This is the lid of a search rover's electronics bay. It carries a laser scanner, a camera mast and up to 4.8 kg of load, and lifts off for battery changes. From its centre, x across and y rearward, in mm: the side walls stand between x ±94 and ±100, with top notches 20.4 wide and 6 deep at y 0, ±40 and ±80. End covers leave 220 between them.

The scanner's foot takes four M3 screws on a 60 circle about (0, −52.3), one of them straight ahead. The mast takes M3 screws at 16 × 16 about (0, 25), and a 4.8 key must reach up its middle. M4 load bolts pass at (±86, ±34), M3 holding screws at (±86, −21) and M6 lifting knobs at (±69, −50). A grommet for a 16 hole sits at (−14, 52). A satellite receiver lies below. Ten a year.

A flat lid with many holes and a radio receiver beneath it points to laser-cut acrylic. I use 6 mm, so the top lies flush with the walls when the fingers fill their 6 mm notches.

Five fingers a side, 20 mm wide, rest in the notches and carry the load straight into the walls. Between the walls the sheet is 187.6 mm wide and 219.6 mm long, which leaves 0.2 mm all round, so it lifts without jamming.

If the whole 47 N sat at the middle, the moment would be 47 × 188 / 4 = 2,200 Nmm. The section there, less its holes, is 205 × 6 mm, so the stress is 1.8 MPa.

The key hole under the mast is 8 mm. Screw holes are 3.4 mm for M3, 4.5 mm for M4 and 6.4 mm for the knobs.

CAD program (CadQuery, mm):

```python
"""Deck."""

import math
import cadquery as cq

LIDAR_Y = -52.3
CAMERA_Y = 25
PLAY = 0.2  # between the lid and each side wall
CUT_PLAY = 0.4  # in all, between the lid's ends and the end covers
M4_CLEAR = 4.5
M3_CLEAR = 3.4
SHEET = 6
BODY_W = 200
INNER_W = BODY_W - 2 * SHEET
FREE_W = INNER_W - 2 * PLAY  # the lid's width between the side walls
DECK_L = 220
FINGER, FINGER_PITCH, FINGERS = 20, 40, 5
DECK_SCREW_X, DECK_SCREW_Y = 86, -21
DECK_PORT, DECK_PORT_AT = 16, (-14, 52)  # passes the camera's USB-C plug
KNOB_X, KNOB_Y, KNOB_HOLE = 69, -50, 6.4
PAYLOAD_Y = 34  # four M4 fixings about the deck's middle, for a load that straddles the mast under the lidar's beam
LIDAR_PCD = 60
POST_SCREW_PITCH = (16, 16)
POST_KEY_HOLE = 8  # in the deck, for the tripod screw's key
SIDES = (-1, 1)


def polar(radius, angle, centre=(0, 0)):
    return centre[0] + radius * math.cos(math.radians(angle)), centre[1] + radius * math.sin(math.radians(angle))


def grid(pitch, centre=(0, 0)):
    return [(centre[0] + i * pitch[0] / 2, centre[1] + j * pitch[1] / 2) for i in SIDES for j in SIDES]


POST_SCREWS = grid(POST_SCREW_PITCH, (0, CAMERA_Y))
LIDAR_HOLES = [polar(LIDAR_PCD / 2, 90 * k, (0, LIDAR_Y)) for k in range(4)]
PAYLOAD_HOLES = grid((2 * DECK_SCREW_X, 2 * PAYLOAD_Y))

deck = (
    cq.Workplane("XY")
    .rect(FREE_W, DECK_L - CUT_PLAY)
    .extrude(SHEET)
    .union(cq.Workplane("XY").rarray(1, FINGER_PITCH, 1, FINGERS).rect(BODY_W, FINGER).extrude(SHEET))
    .faces(">Z")
    .workplane(origin=(0, 0, SHEET))
    .tag("top")
    .pushPoints([DECK_PORT_AT])
    .hole(DECK_PORT)
    .workplaneFromTagged("top")
    .pushPoints([(i * DECK_SCREW_X, DECK_SCREW_Y) for i in SIDES])
    .hole(M3_CLEAR)
    .workplaneFromTagged("top")
    .pushPoints(PAYLOAD_HOLES)
    .hole(M4_CLEAR)
    .workplaneFromTagged("top")
    .pushPoints(LIDAR_HOLES)
    .hole(M3_CLEAR)
    .workplaneFromTagged("top")
    .pushPoints([(i * KNOB_X, KNOB_Y) for i in SIDES])
    .hole(KNOB_HOLE)
    .workplaneFromTagged("top")
    .pushPoints([(0, CAMERA_Y)])
    .hole(POST_KEY_HOLE)
    .workplaneFromTagged("top")
    .pushPoints(POST_SCREWS)
    .hole(M3_CLEAR)
)

result = deck
```
